- Closes the underside of a prosthetic forearm. The clinic opens it to unplug the hand and to set the elbow's balance spring.
- Datum: the elbow axis; X to the hand, Y to the underside, Z sideways.
- The seam with the shell runs through (X, Y) = (4, 20.5), (75, 24), (112, 28.3) and (168, 32.3), and from there straight out through the skin at X = 168. The shell's edge stops 0.15 mm short of it along the sides, and lies on it at X = 168.
- Outer skin to continue: Y = 51 and Z = ±41.5 at X = 24; 46 and ±37 at X = 100; 36.5 and ±30.5 at X = 158.
- Four screw seats in the shell at Y = 24: X = 70, Z = ±22, and X = 157, Z = ±8.5. Room round each is 9 mm across, for 2.9 mm tapping screws.
- The spring's trunnion has 8 mm journals at X = 146, Y = 15, from Z = ±9 to ±14, in 8.5 mm slots open toward the cover. With the arm straight, the spring pushes it out with 17 N; with the elbow at a right angle, it presses it in with about 6 N.
- The hand's plug reaches Y = 32 at X = 98, and its leads Y = 37 near X = 107.

Besides closing the shell, the cover has to keep the trunnion in its open slots. I make it of sintered PA12, which lets one piece carry the curved skin, the screw posts and the trunnion's stops.

The skin is 2.4 mm thick and continues the forearm's outside. Along the sides its edge stays 0.15 mm off the seam line, so that a sintered edge goes in without filing. At the hand end the shell's edge lies on the seam itself: a cover that ran to X = 168 would have less than 0.02 mm to the shell and would bind. So I cut that end back by 0.3 mm, to X = 167.7, which leaves the same gap to the shell as along the sides.

Four posts, 8.4 mm across, reach down to the seats. The screw heads sink into them and clamp 3 mm of nylon.

Two blades, 7.8 mm wide and 3.1 mm thick, enter the trunnion's slots and end 0.3 mm above the journals. The journals stay free to turn, and the 17 N goes through the blades to the screws. With the cover off, the trunnion can be lifted out of its slots. On a straight arm it can also jump out by itself, with over 100 N of spring behind it. So the clinic must lock the elbow at a right angle before it loosens the first screw, and leave it so until the cover is screwed on again; the spring then presses the trunnion into its slots. The clinic's instructions must open with this warning.

The part in build123d (millimetres):

```python
"""Forearm cover."""

import functools
import math
from build123d import *

FOREARM = 231  # elbow axis to the back of the wrist base
FOREARM_ROWS = [(-5, -44, 46, -39, 39, 2.1), (4, -44, 49.5, -41, 41, 2.3), (24, -44, 51, -41.5, 41.5, 2.5), (44, -36, 50.5, -41.5, 41.5, 2.5), (64, -29, 49, -40.7, 40.7, 2.5), (82, -25.5, 48, -39, 39, 2.4), (100, -24.3, 46, -37, 37, 2.3),
                (130, -23.7, 41.5, -33.5, 33.5, 2.2), (158, -23.8, 36.5, -30.5, 30.5, 2.1), (180, -24.2, 32, -28, 28, 2.05), (202, -25.1, 28.3, -26.5, 26.5, 2), (230, -26, 26, -26, 26, 2)]
FOREARM_WALL = 2.4
LOWER_SEAM = [(4, 20.5), (24, 21.3), (46, 22.5), (75, 24), (112, 28.3), (150, 32), (168, 32.3)]
BULKHEAD_X = 70
LOWER_SCREW_Z = 22
TRUNNION = (146, 15)
SLIP_T = 1


def polar(r, angle, at=(0, 0)):
    return at[0] + r * math.cos(math.radians(angle)), at[1] + r * math.sin(math.radians(angle))


def rod(d, a, b):
    return Solid.make_cylinder(d / 2, (Vector(b) - Vector(a)).length, Plane(a, z_dir=Vector(b) - Vector(a)))


def slab(xs, ys, zs):
    return Solid.make_box(*(abs(b - a) for a, b in (xs, ys, zs)), Plane((min(xs), min(ys), min(zs))))


def outline(*corners):
    """A flat face through corners (u, v) or (u, v, radius)."""
    face = Face(Wire.make_polygon([c[:2] for c in corners]))
    for u, v, *radius in corners:
        if radius and radius[0]:
            face = face.fillet_2d(radius[0], [min(face.vertices(), key=lambda p: math.hypot(p.X - u, p.Y - v))])
    return face if face.normal_at().Z > 0 else -face


def prism(face, axis, a, b):
    """The face drawn from a to b along an axis; its u, v are y, z along X; x, z along Y; x, y along Z."""
    plane = {"X": Plane.YZ.offset(a), "Y": Plane.XZ.offset(-a), "Z": Plane.XY.offset(a)}[axis]
    return Solid.extrude(plane * face, Vector(*((b - a) * (axis == k) for k in "XYZ")))


def cut(*solids):
    add(list(solids), mode=Mode.SUBTRACT)


def keep(solid):
    add(solid, mode=Mode.INTERSECT)


def blend(rows, x):
    """The row at x, on curves that pass through the given rows and never overshoot them."""
    k = max([0, *(i for i, r in enumerate(rows[:-1]) if r[0] <= x)])
    rate = lambda i, j: (rows[i + 1][j] - rows[i][j]) / (rows[i + 1][0] - rows[i][0])

    def slope(i, j):
        p, q = rate(max(i - 1, 0), j), rate(min(i, len(rows) - 2), j)
        return 2 * p * q / (p + q) if p * q > 0 else 0

    a, b = rows[k], rows[k + 1]
    h = b[0] - a[0]
    t = min(max((x - a[0]) / h, 0), 1)
    return (x, *((1 + 2 * t) * (1 - t) ** 2 * a[j] + t * (1 - t) ** 2 * h * slope(k, j) + t * t * (3 - 2 * t) * b[j] + t * t * (t - 1) * h * slope(k + 1, j) for j in range(1, len(a))))


def row_at(rows, x, wall=0):
    row, before, after = (blend(rows, x + step) for step in (0, -4, 4))
    return (x, *(row[j] + wall * math.hypot(1, (after[j] - before[j]) / 8) * (1 if j % 2 else -1) for j in range(1, 5)), row[5])


def on_row(row, angle, middle=(None, None), shrink=(1, 1)):
    """The point of a section at an angle from +Y toward +Z; middle: y and z of its widest lines."""
    c, s = polar(1, angle)
    r = (abs(c) ** row[5] + abs(s) ** row[5]) ** (-1 / row[5])
    y, z = ((row[j] + row[j + 1]) / 2 if m is None else m for j, m in zip((1, 3), middle))
    return Vector(row[0], y + r * c * shrink[0] * abs(row[2 if c > 0 else 1] - y), z + r * s * shrink[1] * abs(row[4 if s > 0 else 3] - z))


def ring(point, count=32):
    """A closed curve through point(angle); it starts on the inner side."""
    return Wire([Edge.make_spline([point((275 + 360 * k / count) % 360) for k in range(count)], periodic=True, parameters=list(range(count + 1)))])


DOME = (0, 14, 28, 42, 55, 66, 76, 83)


def body(rows, wall=0, start=0, end=0, barrel=False, span=None, middle=(None, None), step=6):
    """A smooth solid along X through rows, or the room a wall inside it. start, end: depth of a dome, or of a barrel about Y."""
    x0, x1 = span or (rows[0][0], rows[-1][0])
    a, b = x0 + start, x1 - end
    count = min(max(round((b - a) / step), 3), 24)
    stations = [(a - (start - wall) * math.sin(math.radians(t)), t) for t in DOME[:0:-1] if start]
    stations += [(a + (b - a) * k / count, 0) for k in range(count + 1)]
    stations += [(b + (end - wall) * math.sin(math.radians(t)), t) for t in DOME[1:] if end]
    size = lambda t: (1 - barrel * (t / 200) ** 2 if barrel else math.cos(math.radians(t)), math.cos(math.radians(t)))
    return Solid.make_loft([ring(lambda angle: on_row(row_at(rows, x, wall), angle, middle, size(t))) for x, t in stations])


LOWER_SCREWS = [(BULKHEAD_X, side * LOWER_SCREW_Z) for side in (1, -1)] + [(TRUNNION[0] + 11, side * 8.5) for side in (1, -1)]  # x, z
LOWER_SEAT = 24


@functools.cache
def forearm_body(wall=0):
    return body(FOREARM_ROWS, wall, span=(FOREARM_ROWS[0][0] - bool(wall), FOREARM - SLIP_T - 1 + bool(wall)))


def behind_seam(gap):
    with BuildSketch() as side:
        with BuildLine():
            points = [(x, y + gap) for x, y in LOWER_SEAM]
            Spline(*points)
            Polyline(points[-1], (points[-1][0] - gap, 70), (-20, 70), (-20, points[0][1]), points[0])
        make_face()
    return prism(side.face(), "Z", -60, 60)


tx, ty = TRUNNION
with BuildPart() as cover:
    add(forearm_body())
    cut(forearm_body(FOREARM_WALL))
    keep(behind_seam(0.15))
    cut(slab((LOWER_SEAM[-1][0] - 0.3, FOREARM), (0, 70), (-60, 60)))  # at the hand end the shell's edge lies on the seam, so the whole gap is taken here
    cut(prism(outline((4, 10), (4.5, 21), (0.5, 30), (-3.5, 42), (-4.5, 60), (-20, 60), (-20, 10)), "Z", -60, 60))
    posts = [rod(8.4, (x, LOWER_SEAT, z), (x, 60, z)) for x, z in LOWER_SCREWS] + [slab((tx - 3.9, tx + 3.9), (ty + 4.3, 60), (side * 9.4, side * 12.5)) for side in (1, -1)]  # the blades keep the trunnion in
    add([post & forearm_body(1) for post in posts])
    cut(*(rod(d, (x, y, z), (x, 60, z)) for x, z in LOWER_SCREWS for d, y in ((3.2, 0), (6, LOWER_SEAT + 3))))

result = cover.part
```
